- Splits one stream of staining liquid into two, on its way to a display robot's left and right wings.
- It has no mount: it hangs in the air from its tubes, so it should weigh well under a gram.
- Three silicone tubes, 1 mm bore and 2 mm outside, connect from one side: one brings the liquid, two take it away. About 3 mL a minute in all.
- A fourth tube of the same size comes in square to those three. It steadies the piece and must end blind here, as it would otherwise bypass the stream.
- Each tube is pushed on a bought barbed nipple, 1.4 mm across and 6 mm long, that is fixed in this piece.
- The liquid is under up to 0.2 bar of suction, and drawn-in air would spoil the filling.
- Room temperature. Ten a year.

A straight bar with a channel inside does the job: 20 by 4.2 by 4.2 mm, less than half a gram in PETG. Printed with its ports upward, it needs no plugged cross-drillings, each of which could let air in.

Three cones, 3 mm high, carry the nipples for the stream. They taper from 3.2 to 2.6 mm, and the closest two stand 4.6 mm apart, so the stretched tube ends don't touch. Each nipple has a seat 1.6 mm wide and 3.3 mm deep, with 0.1 mm all round for adhesive.

The channel, 1.1 mm wide and 1.4 mm high, has more area than a tube's 1 mm bore, so it doesn't throttle the flow. Its roof is narrow enough to print as a bridge.

The fourth nipple sits in the bar's end, square to the others. The channel stops 0.6 mm short of that seat, and this wall shuts the tube off.

The part in CadQuery (millimetres):

```python
"""Inlet manifold."""

import cadquery as cq

VEIN_W, VEIN_H = 1.0, 1.4
SPIGOT_ROOT, SPIGOT_TIP, SPIGOT_L, SPIGOT_BORE = 3.2, 2.6, 3.0, 1.0
NIPPLE_HOLE, NIPPLE_SEAT = 1.6, 3.3
BAR_L, BAR_W = 20, 4.2
INLET_SPIGOTS = (-7.2, -2.6, 5.5)


def spigot():
    """The cone on z = 0 that holds a hose nipple."""
    return (
        cq.Workplane("XZ")
        .polyline([(0, 0), (SPIGOT_ROOT / 2, 0), (SPIGOT_TIP / 2, SPIGOT_L), (0, SPIGOT_L)])
        .close()
        .revolve(360, (0, 0), (0, 1))
    )


def port_bore(depth):
    """The nipple's seat, and the bore that goes on for depth below the cone's root."""
    top = cq.Workplane("XY", origin=(0, 0, SPIGOT_L))
    seat = top.circle(NIPPLE_HOLE / 2).extrude(-NIPPLE_SEAT)
    bore = top.circle(SPIGOT_BORE / 2).extrude(-(SPIGOT_L + depth))
    return seat.union(bore)


spigots = INLET_SPIGOTS
channel_end = INLET_SPIGOTS[-1] + 0.6

start = spigots[0] - 0.6
bar = (
    cq.Workplane("XY")
    .box(BAR_L, BAR_W, BAR_W)
    .edges("|X")
    .chamfer(0.3)
    .translate((0, 0, -BAR_W / 2))
)
for x in spigots:
    bar = bar.union(spigot().translate((x, 0, 0)))
    bar = bar.cut(port_bore(BAR_W / 2).translate((x, 0, 0)))

channel = cq.Workplane("XY", origin=(start, 0, -BAR_W / 2)).box(
    channel_end - start, VEIN_W + 0.1, VEIN_H, centered=(False, True, True)
)
end_port = (
    cq.Workplane("YZ", origin=(BAR_L / 2, 0, -BAR_W / 2))
    .circle(NIPPLE_HOLE / 2)
    .extrude(-NIPPLE_SEAT)
)

result = bar.cut(channel).cut(end_port)
```
